Design the lid of a toy gearbox. It closes the gears in and holds the right-hand ends of the shafts. Datum in mm: X forward, Y up, Z to the right from the toy's middle.

The case's rim is at Z 3.9, an outline X -10.6 to 11.1, Y 1.6 to 27.6, with 2 mm corners. It offers two seats, each 1.35 between flats and 2.8 deep: a square at (-8.6, 25.6) and, at (9.1, 3.6), a slot pointing at the square. Body ribs stand at Z 5.1.

The crank shaft at (-3, 9.4) has a 4.0 journal out to a shoulder at Z 8.15, and a foot can load it with 20 N at Z 16; the case bears it at Z -8. Steel pins of 1.0 end at Z 5 at (3.23, 13.76) and Z 4 at (-2.15, 19.13); the gears on them end at Z 3.65 and 1.8. 100,000 a year.

A flat ABS plate, 1.1 mm thick and parted on its inner face, does the job, since the pegs and the pin seats stand on one side and come from one core.

Two round pegs, 1.4 mm across and 2.5 mm long, press 0.05 mm tight between the flats of the case's seats. They need no screws, and round pegs suit both the square and the slot.

The crank's tube is 6.2 mm outside with a 4.2 mm bore and ends at Z 8, just short of the shoulder. With bearings at the mouths of both tubes, 16 mm apart, the foot's 20 N becomes 20 x 24 / 16 = 30 N here. Over 3 mm of free tube that is 90 / 18.5 = 5 MPa.

Each pin has a blind seat with 0.1 mm of end play, and a boss outside makes room for the longer one. A 2 mm spacer and a 0.15 mm pad bring thrust faces to within 0.1 mm of the gears.

The model, in build123d:

```python
"""Gear cover."""

import math
from build123d import *

WALL = 1.3
DRAFT, RIB_DRAFT = 1.0, 0.6
PLAY = 0.2  # running fits, on the diameter
GAP = 0.1  # seats, on each side
FLOAT = 0.15  # faces that slide past each other, on each side
LEAD = 0.3  # lead-in chamfers
TORSO_H = 29.2
BACK_D, FRONT_D = 12.0, 12.5
MODULE, PINION_TEETH, WHEEL_TEETH = 0.4, 8, 30
CENTRES = MODULE * (PINION_TEETH + WHEEL_TEETH) / 2
WHEEL_W, PINION_W, THRUST, THRUST_D = 1.2, 2.1, 0.3, 2.2
SPACER_D = 2.8
STAGE_PITCH = (THRUST + WHEEL_W + PINION_W + GAP) / 2
CRANK_X, CRANK_Z = -3.0, 9.4
FRONT_ANGLE = 35.0
TOP_ANGLE = 135.0
CASE_HALF, CASE_WALL, CASE_R = 5.0, 1.1, 2.0
CASE_PEG_D = 1.4
CASE_PEG_L = 2.5
PIN_D, FRONT_PIN_L, TOP_PIN_L, PIN_BOSS = 1.0, 10.0, 8.0, 0.9  # ISO 2338 dowels, shut in blind seats
JOURNAL_D = 4.0
TUBE_D = 6.2
TUBE_END = 8.0


def polar(length, angle):
    return Vector(length * math.cos(math.radians(angle)), length * math.sin(math.radians(angle)))


def lean(length, angle=DRAFT):
    return length * math.tan(math.radians(angle))


CRANK_AT = Vector(CRANK_X, CRANK_Z)
FRONT_PIN_AT = CRANK_AT + polar(CENTRES, FRONT_ANGLE)
TOP_PIN_AT = FRONT_PIN_AT + polar(CENTRES, TOP_ANGLE)
CASE_IN = CASE_HALF - CASE_WALL
CASE_BACK, CASE_FRONT = WALL + GAP - BACK_D, FRONT_D - WALL - GAP
CASE_LOW, CASE_HIGH = WALL + 3 * GAP, TORSO_H - WALL - 3 * GAP
CASE_PEGS = [(CASE_BACK + CASE_R, CASE_HIGH - CASE_R), (CASE_FRONT - CASE_R, CASE_LOW + CASE_R)]
FIRST_WHEEL = FLOAT + GAP + THRUST - CASE_IN


def outline(points, plane=Plane.XY, radius=0.0):
    with BuildSketch(plane) as sketch:
        Polygon(*points, align=None)
        if sketch.face().normal_at().Z < 0:
            add(-sketch.face(), mode=Mode.REPLACE)
        if radius:
            fillet(sketch.vertices(), radius)
    return sketch.sketch


def rect(x0, x1, y0, y1, plane=Plane.XY, radius=0.0):
    (x0, x1), (y0, y1) = sorted((x0, x1)), sorted((y0, y1))
    return outline([(x0, y0), (x1, y0), (x1, y1), (x0, y1)], plane, radius)


def discs(places, diameter, plane=Plane.XY):
    with BuildSketch(plane) as sketch:
        with Locations(*places):
            Circle(diameter / 2)
    return sketch.sketch


def level(z):
    return Plane.XY.offset(z)


def peg(diameter, length, lead=LEAD):
    """A round peg along Z with a lead-in at its tip."""
    with BuildPart() as part:
        Cylinder(diameter / 2, length, align=(Align.CENTER, Align.CENTER, Align.MIN))
        chamfer(part.edges().sort_by(Axis.Z)[-1], lead)
    return part.part


def socket(diameter, depth, lead=LEAD, draft=0.0):
    """The room of a hole along Z with a lead-in at its mouth; with draft it narrows from there."""
    r = diameter / 2
    with BuildPart() as part:
        revolve(outline([(0, 0), (r + lead, 0), (r, lead), (r - lean(depth, draft), depth), (0, depth)], Plane.XZ), Axis.Z)
    return part.part


def facing(origin, direction):
    return Plane(origin, z_dir=direction).location


def case_outline(z, inset=0.0):
    return rect(CASE_BACK + inset, CASE_FRONT - inset, CASE_LOW + inset, CASE_HIGH - inset, level(z), CASE_R - inset)


def pin_seat(length):
    """A blind seat for so much of a gear pin, with end play."""
    return socket(PIN_D + GAP / 2, length + GAP, LEAD / 2)


second = FIRST_WHEEL + STAGE_PITCH + WHEEL_W + PINION_W + GAP
with BuildPart() as part:
    extrude(case_outline(CASE_IN), CASE_WALL, taper=DRAFT)
    with Locations(*[facing((x, y, CASE_IN), (0, 0, -1)) for x, y in CASE_PEGS]):
        add(peg(CASE_PEG_D, CASE_PEG_L))
    extrude(discs([CRANK_AT], TUBE_D, level(CASE_HALF)), TUBE_END - CASE_HALF, taper=DRAFT)
    add(facing(CRANK_AT + Vector(0, 0, TUBE_END), (0, 0, -1)) * socket(JOURNAL_D + PLAY, TUBE_END - CASE_IN, LEAD / 2, RIB_DRAFT), mode=Mode.SUBTRACT)
    extrude(discs([FRONT_PIN_AT], SPACER_D, level(CASE_HALF)), PIN_BOSS, taper=DRAFT)
    # A thrust face over each pin's last cluster
    add(facing(TOP_PIN_AT + Vector(0, 0, CASE_IN), (0, 0, -1)) * peg(SPACER_D, CASE_IN - second))
    extrude(discs([FRONT_PIN_AT], THRUST_D, level(CASE_IN)), -FLOAT)
    for at, length, mouth in ((FRONT_PIN_AT, FRONT_PIN_L, CASE_IN - FLOAT), (TOP_PIN_AT, TOP_PIN_L, second)):
        add(Pos(at) * Pos(0, 0, mouth) * pin_seat(length / 2 - mouth), mode=Mode.SUBTRACT)

result = part.part
```
